Needed: 30,000 a year of the bottom closure for a small servo. Heights are from the closure's own underside; x and y from its centre, lead end at +x.
- The case above ends at z 1.3, 29.72 x 10.52 mm with 0.86 mm corners. It has a rebate 0.6 mm deep, from 0.47 mm inside its outline, interrupted by 1.65 mm radius screw posts.
- Four 1.4 mm screws with 2.7 mm heads, 1.16 mm high, clamp the stack at x ±13.3, y ±3.7.
- A circuit board, 25.6 x 8.2 mm, but only 3.8 mm wide beyond x ±11.4, where it passes between the screw posts, has its underside at z 1.4 and must not drop. Solder tags reach down to z 1.0. Ribs above hold it at z 2.2.
- A soft lead grommet sits in an open notch in the +x wall: neck 4.4 wide, z 1.85 to 3.95. It must be held firmly.
- Grease must stay in; the air is damp.

This is a 1.3 mm plate, moulded in PBT-GF30, which keeps its size in damp air. Three lips, 0.5 mm high with lead-ins, enter the case's rebate between the posts. They locate the plate and make a stepped path for grease. They end 0.1 mm short of the rebate's floor. Lips just as high as the rebate is deep would leave no play for moulding: one 0.05 mm too high would hold the seam open by as much.

The middle is sunk to a 0.8 mm floor, which leaves 0.2 mm under the solder tags. The sunk tray is 7.4 mm wide, narrower than the 8.2 mm board, so its rim stands 0.1 mm below the board's long edges and traps them against the ribs.

At the lead end a tongue takes the place of a fourth lip. It rises to z 2.0 and squeezes the grommet's neck by 0.15 mm.

The screw seats are open at the corners and 0.5 mm deep, which keeps 0.8 mm of plastic under each head. The heads therefore stand 0.66 mm proud.

The model, in build123d:

```python
"""Cover."""

from math import radians, tan
from build123d import *

LENGTH = 30
WIDTH = 10.8
CORNER = 1
EDGE = 0.3
WALL = 1
THIN_WALL = 0.8
DRAFT = 0.5
COVER_SEAM, TOP_SEAM, SEAM_BREAK = 1.3, 17.4, 0.08
FOOT = (TOP_SEAM - COVER_SEAM) * tan(radians(DRAFT))  # the case narrows from the upper seam down to the cover
LIP_IN, LIP_HIGH = 0.5, 0.5  # lips on the seam, between the screw posts; the case's rebate is 0.6 deep, so they never hold the seam open
MOULDED_PLAY = 0.1
LEAD_IN, LEAD_ANGLE = 0.3, 30
SCREW_X, SCREW_Y = 13.3, 3.7
SCREW_FREE = 1.6
POST_R = 1.65
SCREW_SEAT, SEAT_SIZE = 0.5, 3.3  # open corner seats, from which the pan heads stand proud
SCREWS = [(x, y) for x in (-SCREW_X, SCREW_X) for y in (-SCREW_Y, SCREW_Y)]
BOARD_LONG = 25.6
BOARD_TONGUE = 3.8
TRAY_WIDE = 7.4
LEAD_Z = 2.9
NECK = (4.4, 2.1)
NECK_SQUEEZE = 0.15
BASE = (Align.CENTER, Align.CENTER, Align.MIN)


def level(z):
    return Plane.XY.offset(z)


def outline(inset=0):
    """The case's plan, so far inside its widest line."""
    with BuildSketch() as plan:
        RectangleRounded(LENGTH - 2 * inset, WIDTH - 2 * inset, max(CORNER - inset, 0.3))
    return plan.sketch


def corner_posts(radius):
    """Plan of the four screw posts, each run into its corner."""
    reach = 1.5
    with BuildSketch() as plan:
        with GridLocations(2 * (SCREW_X + reach), 2 * (SCREW_Y + reach), 2, 2):
            RectangleRounded(2 * (radius + reach), 2 * (radius + reach), radius)
    return plan.sketch


def lips(z, inset):
    """The four lips that stand on a seam at z, so far inside the widest line; each has a lead-in."""
    with BuildPart() as lip:
        extrude(level(z) * outline(inset + LIP_IN), LIP_HIGH - LEAD_IN)
        extrude(level(z + LIP_HIGH - LEAD_IN) * outline(inset + LIP_IN), LEAD_IN, taper=LEAD_ANGLE)
        extrude(level(z) * outline(inset + WALL), LIP_HIGH, mode=Mode.SUBTRACT)
        extrude(level(z) * corner_posts(POST_R + MOULDED_PLAY), LIP_HIGH, mode=Mode.SUBTRACT)
    return lip.part


with BuildPart() as cover:
    extrude(outline(FOOT), COVER_SEAM)
    fillet(cover.edges().group_by(Axis.Z)[0], EDGE)
    chamfer(cover.edges().group_by(Axis.Z)[-1], SEAM_BREAK)
    # Lips, and a shallow tray for the board's solder joints; the board's edges lie between its rim and the ribs above
    add(lips(COVER_SEAM, FOOT))
    with BuildSketch(level(THIN_WALL)):
        RectangleRounded(2 * (SCREW_X - POST_R - THIN_WALL + 0.3), TRAY_WIDE, 0.5)
        RectangleRounded(BOARD_LONG, BOARD_TONGUE - WALL, 0.5)
    extrude(amount=COVER_SEAM - THIN_WALL, mode=Mode.SUBTRACT)
    # At the lead's end a tongue takes the lip's place and squeezes the grommet's neck
    with Locations((LENGTH / 2 - FOOT - WALL, 0, COVER_SEAM)):
        Box(2 * WALL, NECK[0], LIP_HIGH, align=BASE, mode=Mode.SUBTRACT)
        Box(WALL - 0.1, NECK[0] - 2 * MOULDED_PLAY, LEAD_Z - NECK[1] / 2 + NECK_SQUEEZE - COVER_SEAM, align=(Align.MIN, Align.CENTER, Align.MIN))
    # Seats for the screw heads
    extrude(corner_posts(SEAT_SIZE - (LENGTH / 2 - SCREW_X)), SCREW_SEAT, mode=Mode.SUBTRACT)
    with Locations(*SCREWS):
        Cylinder(SCREW_FREE / 2, COVER_SEAM, align=BASE, mode=Mode.SUBTRACT)

result = cover.part
```
